Outside the arena, a hand-fitted pin locks a combat robot's lifting arm to its frame. This part is the frame's half of that lock. One is made a year.

Take the pin's axis, which runs across the robot, as the datum:

- The pin is 16 mm in diameter and must slide in by hand.
- The top of a base rail, 25 mm wide, lies 248 mm below. The front face of an upright on that rail lies 143 mm behind.
- A flat strut rises from the rail to the upright at 55°. Between its inner face and the end of the arm's lock sleeve there are 8 mm across the robot; the arm must swing past freely.
- If the ram fires with the pin in, the arm pulls with 9.8 kN, upward and forward at 62° to the floor.
- The part may be welded to the rail and the strut.

The pull has one known direction, so the post lies along it. It slopes at 62° from the pin down to the rail and works in tension instead of bending.

It is laser-cut from 6 mm S355, which leaves 2 mm between it and the arm's sleeve. The strip is 24 mm wide: 9,800 / (24 × 6) = 68 MPa. Round the pin it widens to an eye of 17 mm radius with a 17 mm hole. The metal beside the hole is 17 × 6 = 102 mm², so the stress there is 96 MPa.

The foot is cut level to sit on the rail, and its rear corner is cut upright where it meets the upright's face. That corner locates the post for welding. On its way down it also crosses the strut's inner face, where a second weld steadies it sideways.

The hole's 1 mm of play lets the pin go in by hand.

CAD program (CadQuery, mm):

```python
"""Lock post. Drawn from the pin's axis: x runs to the rear, y up, and z from the strut toward the arm. Its foot stands in the corner between the base rail and the upright."""

import cadquery as cq


def spot(frame, x=0, y=0, z=0):
    """A point of a placed frame, in the robot's coordinates."""
    return (frame * cq.Location((x, y, z))).toTuple()[0]


TUBE = 25
WIDE_TUBE = 50
BASE_Z = 72  # floor to the underside of the base tubes
DECK_Z = BASE_Z + TUBE
BOX_Y = 240
ROOF_Z = 474
PIVOT_Y, PIVOT_Z, ARM_SLOPE = BOX_Y - WIDE_TUBE / 2, 435, 24
ARM = cq.Location((0, PIVOT_Y, PIVOT_Z), (1, 0, 0), ARM_SLOPE)  # y runs back along the beams
LOCK_Y = -190
LOCK_Z = -14
LOCK_T = 6
LOCK_PIN = spot(ARM, 0, LOCK_Y, LOCK_Z)
LOCK_POST_W, LOCK_POST_SLOPE, LOCK_EYE_R, LOCK_HOLE = 24, 62, 17, 17  # it lies in the line of the arm's pull

foot, upright = DECK_Z - LOCK_PIN[2], BOX_Y - WIDE_TUBE - LOCK_PIN[1]
corner = (
    cq.Workplane("XY")
    .box(BOX_Y, ROOF_Z, LOCK_T, centered=False)
    .translate((upright - BOX_Y, foot, 0))
)
post = (
    cq.Workplane("XY")
    .box(-2 * foot, LOCK_POST_W, LOCK_T, centered=(False, True, False))
    .rotate((0, 0, 0), (0, 0, 1), -LOCK_POST_SLOPE)
    .union(cq.Workplane("XY").circle(LOCK_EYE_R).extrude(LOCK_T))
    .intersect(corner)
    .cut(cq.Workplane("XY").circle(LOCK_HOLE / 2).extrude(LOCK_T))
)

result = post
```
